A ball screw's fixed bearing pair is clamped against a shoulder from the motor's side. This part does the clamping and must not work loose at 3,000 rpm, with reversals all day.

- Datum: the outer face of the bearing pair. The inner ring is 6 mm in bore and 8.9 outside; nothing else of the bearing may be touched.
- Shaft thread M6 x 0.75, from 1 to 8.5 mm off the datum. It must not be damaged, so that the pair can be changed.
- A retainer plate covers the outer rings up to 3 mm off the datum, with a 12 mm opening. Its two M3 cap screws lie 12 mm from the axis, on opposite sides; their heads, 5.5 mm across, reach 6 mm off the datum.
- A coupling, 19 mm across, begins at 9.4 mm.
- Axial load: 1,340 N at peak.
- Reached by spanner and key from the side only.
- Clean air, no coating that flakes. 300 a year.

Between bearing and coupling there is 9.4 mm, so the nut is 8.5 mm long and uses all of the thread.

Its first 3.5 mm is a nose of 8.5 mm diameter. That is smaller than the 8.9 mm inner ring, so it presses on nothing else, and it passes the retainer with 0.5 mm to spare before the body widens to 12 mm. At 1,340 N the nose bears on 28 mm², 47 MPa.

Two flats 10 mm apart take a spanner from the side. The retainer's screw heads leave only the last 2.5 mm of the flats free for its jaws, so it has to be a thin one, of 2 mm. A radial M3 hole, 2.5 mm from the back, takes a set screw with a brass tip, which locks the nut and spares the shaft's thread.

Thread and nose are turned in one chucking, because a nose out of square would bend the screw. Free-cutting 303 suits that, and passivated it needs no coating.

The part in FreeCAD (millimetres):

```python
"""Screw locknut."""

import FreeCAD as App
import Part
from FreeCAD import Vector

REAR = Vector(0, 1, 0)

SCREW_NUT = (6, 0.75, 8.5)
SCREW_NUT_BODY = (8.5, 12, 10)
GRUB_IN = 2.5


def locknut(size, nose, outside, flats):
    """Its nose bears on the inner ring only; a set screw along y locks it."""
    d, _, height = size
    nose_h = height - 2 * GRUB_IN
    chamfer = 0.3

    nut = Part.makeCylinder(nose / 2, nose_h).multiFuse([
        Part.makeCylinder(outside / 2, height - chamfer - nose_h, Vector(0, 0, nose_h)),
        Part.makeCone(outside / 2, outside / 2 - chamfer, chamfer, Vector(0, 0, height - chamfer)),
    ]).removeSplitter()

    width = outside + 1
    nut = nut.common(Part.makeBox(flats, width, height, Vector(-flats / 2, -width / 2, 0)))
    nut = nut.cut(Part.makeCylinder(d / 2, height + 2, Vector(0, 0, -1)))
    nut = nut.cut(Part.makeCylinder(3 / 2, outside, Vector(0, 0, height - GRUB_IN), REAR))
    return nut.removeSplitter()


result = locknut(SCREW_NUT, *SCREW_NUT_BODY)
Part.show(result)
```
